- Two of these a year carry the front plate of a delivery robot. The plate holds the bumper, and people lift the robot's front end by it.
- Datum: the front face of a 25 mm square steel crossmember, to which the arm's rear end is fixed. Distances run forward.
- The plate is 3 mm steel, its underside level with the crossmember's top. It reaches from 3.5 to 134.5 mm and has 6.6 mm holes over the arm's middle line at 42.5 and 107.5 mm.
- The plate must come off again. An M6 bolt's full clamp force passes at each hole.
- Load: 300 N upward at the plate's front edge, if one arm takes the whole lift.
- Room: the arm must not stand out ahead of the plate.
- Dry outdoor use, near the ground.

A lift of 300 N at 134.5 mm makes 40 N m at the root. Square S235 tube, 25 × 2 mm, has a section modulus of about 1,200 mm³, so the stress there is 34 MPa. It also matches the crossmember's height, and the sawn end welds square against it.

The arm is 122.5 mm long and ends 12 mm behind the plate's edge.

Bolting through a thin tube would squeeze its walls together. So each upper hole is 6.6 mm for the bolt, and the hole below it is 10.2 mm. A 10 mm steel sleeve passes through the lower wall and seats under the upper one. The bolt then clamps only the plate and the upper wall against the sleeve, and can be tightened fully.

Sawing, drilling and deburring are all the arm needs before it is welded and coated. The deburring matters: fingers that lift the plate can reach the arm's front end, and the sleeves must seat flat under the upper wall.

The model, in build123d:

```python
"""Footplate arm, drawn on end: z runs forward from the crossmember's front face, and +x is up."""

import math
from functools import cache
from build123d import *

SIDES = (-1, 1)  # right, left
HOUSED = 0.02
CLEAR = {3: 3.4, 4: 4.5, 5: 5.5, 6: 6.6, 8: 9}  # ISO 273 clearance holes
TUBE, TUBE_WALL, TUBE_LOW = 25, 2, 84  # lower frame
CROSS_X = (-78, 80)
BEAM = 50
BEAM_X = -487
BEAM_HALF = 260
POST_LOW = 200
POST_TOP = 359
POST_BOLT_Z = 293
RAIL_END = -296
ARM_END = 215
ARM_BOLTS = (135, 200)
B6001 = (12, 28, 8)
STEM_Y = 236
SKIRT_POST_X = -281
BEARER_X = -225
DECK_POST_Y = 148
PEG_SPIGOT = 10
MOUNT_BOLT = -13


def outline(corners, inset=0):
    """A face from anticlockwise corners (x, y) or (x, y, radius), moved in by inset."""
    points = [Vector(*c[:2]) for c in corners]
    edges, ends = [], []
    for k, c in enumerate(corners):
        a, b = (points[k] - points[k - 1]).normalized(), (points[(k + 1) % len(points)] - points[k]).normalized()
        turn = math.atan2(a.cross(b).Z, a.dot(b))
        left = Vector(-a.Y - b.Y, a.X + b.X).normalized()
        p = points[k] + left * inset / math.cos(turn / 2)
        r = c[2] - math.copysign(1, turn) * inset if len(c) > 2 and c[2] else 0
        run = r * abs(math.tan(turn / 2))
        ends.append((p - a * run, p + left * math.copysign(r, turn) * (1 / math.cos(turn / 2) - 1), p + b * run))
    for k, (start, mid, end) in enumerate(ends):
        if (start - ends[k - 1][2]).length > 1e-6:
            edges.append(Edge.make_line(ends[k - 1][2], start))
        if (end - start).length > 1e-6:
            edges.append(Edge.make_three_point_arc(start, mid, end))
    return Face(Wire(edges))


def oblong(x0, x1, y0, y1, r=0, inset=0):
    return outline([(x0, y0, r), (x1, y0, r), (x1, y1, r), (x0, y1, r)], inset)


def block(x0, x1, y0, y1, z0, z1, r=0, mode=Mode.ADD):
    return extrude(Pos(0, 0, z0) * oblong(x0, x1, y0, y1, r), z1 - z0, dir=(0, 0, 1), mode=mode)


def slab(width, depth, z0, z1, r=0, mode=Mode.ADD):
    return block(-width / 2, width / 2, -depth / 2, depth / 2, z0, z1, r, mode)


def pins(d, z0, z1, spots=((0, 0),), plane=Plane.XY, mode=Mode.ADD):
    """Cylinders along the plane's z."""
    with Locations(*[plane.location * Pos(x, y, (z0 + z1) / 2) for x, y in spots]):
        Cylinder(d / 2, abs(z1 - z0), mode=mode)


def holes(d, z0, z1, spots=((0, 0),), plane=Plane.XY):
    pins(d, z0, z1, spots, plane, Mode.SUBTRACT)


def square_tube(size, wall, length):
    slab(size, size, 0, length, 2 * wall)
    slab(size - 2 * wall, size - 2 * wall, 0, length, wall, Mode.SUBTRACT)


ALONG_X = Plane.YZ
ARM_START = CROSS_X[1] + TUBE / 2
SPINE_START = BEAM_X + BEAM / 2
ACCESS = 9
SWIVEL_SEAT = B6001[1] - HOUSED
SLEEVE_HOLE = 10.2
ACROSS = {
    "rail": [(CLEAR[4], ACCESS, SKIRT_POST_X - RAIL_END)],
    "arm": [(CLEAR[6], SLEEVE_HOLE, x - ARM_START) for x in ARM_BOLTS],
    "socket": [(CLEAR[6], SLEEVE_HOLE, POST_BOLT_Z - TUBE_LOW)],
    "post": [(CLEAR[6], SLEEVE_HOLE, POST_BOLT_Z - POST_LOW), (CLEAR[5], CLEAR[5], POST_TOP + MOUNT_BOLT - POST_LOW)],
    "spine": [(PEG_SPIGOT, PEG_SPIGOT, BEARER_X - SPINE_START)],
    "beam": [(*sizes, BEAM_HALF + side * y) for *sizes, y in ((CLEAR[6], SLEEVE_HOLE, DECK_POST_Y), (SWIVEL_SEAT, SWIVEL_SEAT, STEM_Y)) for side in SIDES],
}


def drilled_tube(size, wall, length, across=()):
    with BuildPart() as tube:
        square_tube(size, wall, length)
        for upper, lower, z in across:
            holes(upper, 0, size, [(0, z)], ALONG_X)
            holes(lower, -size, 0, [(0, z)], ALONG_X)
    return tube.part


@cache
def make_footplate_arm():
    return drilled_tube(TUBE, TUBE_WALL, ARM_END - ARM_START, ACROSS["arm"])


result = make_footplate_arm()
```
